- Purpose: end the swing of a robot's heavy arm if the control fails at teaching speed. From full speed the controller brakes the arm ahead of its limits; the part isn't meant to take that blow. The part is fixed; the arm turns past it.
- Datum: the flange of the joint's reducer. It is held by M12 screws on a 413 mm circle, 22.5° apart; four neighbouring ones may be lengthened to hold this part too.
- Room on the flange: between a body of 380 mm and a bore of 443 mm diameter.
- The arm's face turns 37 mm above the flange. In it runs a groove on the same 413 mm circle, 30 mm wide, with its floor 50 mm above the flange.
- Rubber faces close the groove's ends, 290.3° apart. The arm must turn 282° from touch to touch.
- Load: 10,450 N m of drive torque and weight, or about 51 kN along the groove, either way.
- Yearly need: 400.

The travel fixes the tooth: 290.3° less 282° leaves 8.3°, or 30 mm on the groove's circle. It is 27 mm wide, and its tip stays 2 mm off the groove's floor.

The load acts 43 mm above the flange, so the part widens downward. A curved post, 29 mm wide and 54 mm long, stands on a foot 15 mm thick that spans four screws. At the post's root 51 kN × 28 mm gives about 138 MPa, and at the tooth's root about 101 MPa. C45 bears both. The post ends 4 mm short of the nearest screw heads.

If friction under the foot gives way, the four M12 screws share the load at about 150 MPa in shear.

It is milled from a block in two set-ups, tumbled and blackened. The foot's outer edge has the bore's own radius, so on fitting it is pushed inward within the play of its 13.5 mm holes.

CAD program (CadQuery, mm):

```python
"""Shoulder stop."""

import math
import cadquery as cq

CLEARANCE = {3: 3.4, 4: 4.5, 5: 5.5, 6: 6.6, 8: 9, 10: 11, 12: 13.5, 16: 17.5, 20: 22}


def polar(radius, angle):
    return radius * math.cos(math.radians(angle)), radius * math.sin(math.radians(angle))


def bolt_circle(diameter, count, shift=0.5):
    return [polar(diameter / 2, 360 * (k + shift) / count) for k in range(count)]


circle, count, size = 413, 16, 12  # the reducer's case bolts
width, foot_height, sweep, tooth_size = 30, 15, 7, (27, 30)  # the foot's width and height, the angle between the post's two rounds, the tooth's width and length
STOP_BOLTS, STOP_POST, STOP_TOP = 4, 35, 48  # how many of the reducer's case bolts hold the stop; the tops of its post and its tooth above the flange


def stop_slot(radius, sweep, width, z=0):
    """A round-ended slot curved round the joint's axis."""
    start, end = 180 - sweep / 2, 180 + sweep / 2
    inner, outer = radius - width / 2, radius + width / 2
    # the tips of the two round ends
    first, last = [
        tuple(a + b for a, b in zip(polar(radius, angle), polar(width / 2, angle + turn)))
        for angle, turn in ((start, -90), (end, 90))
    ]
    return (
        cq.Workplane("XY", origin=(radius, 0, z))
        .moveTo(*polar(outer, start))
        .threePointArc((-outer, 0), polar(outer, end))
        .threePointArc(last, polar(inner, end))
        .threePointArc((-inner, 0), polar(inner, start))
        .threePointArc(first, polar(outer, start))
        .close()
    )


beside = bolt_circle(circle, count)[(count - STOP_BOLTS) // 2:(count + STOP_BOLTS) // 2]

# The foot and the post, both curved round the joint's axis, and the square tooth.
foot = (
    stop_slot(circle / 2, (STOP_BOLTS - 1) * 360 / count, width)
    .extrude(foot_height)
    .pushPoints(beside)
    .circle(CLEARANCE[size] / 2)
    .cutBlind(foot_height)
)
post = stop_slot(circle / 2, sweep, width - 1, foot_height).extrude(STOP_POST - foot_height)
tooth = (
    cq.Workplane("XY", origin=(0, 0, STOP_POST))
    .rect(*tooth_size)
    .extrude(STOP_TOP - STOP_POST)
    .edges("|Z")
    .fillet(3)
)

result = foot.union(post).union(tooth)
```
